Design the upright of a welding table's leg; 800 a year, for a table with a tight cost limit.

- It fills the 612 mm between a head plate above and an end plate below, and is welded to both.
- Four screws hold the head plate from below. Their 24 mm washers are centred 58 from the leg's axis, one on each side, and a 4 mm weld must fit between washer and upright.
- A threaded boss, 37.2 in diameter, rises 18 into its lower end. A 24 mm foot spindle runs through the boss and further up.
- Load: 8.5 kN along the axis. A side push of 75 N at the foot acts 722 below the upper end.
- It must be open inside from end to end for rinsing.
- Knocks from work and trolleys, spatter and grinding dust are normal. It never touches the work on the table.

A stock square hollow section needs only two saw cuts, which suits the cost limit. It is S235, powder-coated after welding, since the work never touches it.

The washers leave 58 − 12 = 46 mm from the axis, or 42 after the weld. The 80 mm section reaches 40 and fits. Its 72 mm bore passes the boss and spindle with room to spare and rinses freely.

Strength does not set the size. With 1,175 mm² of steel the axial stress is 8,500 / 1,175 ≈ 7 N/mm², and the side push adds 75 × 722 / 27,800 ≈ 2 N/mm². A lighter section would carry that too. I keep 80 × 80 × 4, with 8 mm outer corners, for its stiffness against sway and knocks.

The ends are square, 612 apart, so the load passes to both plates by contact as well as through the welds.

The part in CadQuery (millimetres):

```python
"""Leg tube."""

import cadquery as cq

TUBE, TUBE_WALL, TUBE_R, TUBE_L = 80, 4, 8, 612

inside = TUBE - 2 * TUBE_WALL

# EN 10219 square hollow section
bore = cq.Workplane("XY").rect(inside, inside).extrude(TUBE_L).edges("|Z").fillet(TUBE_R - TUBE_WALL)
result = cq.Workplane("XY").rect(TUBE, TUBE).extrude(TUBE_L).edges("|Z").fillet(TUBE_R).cut(bore)
```
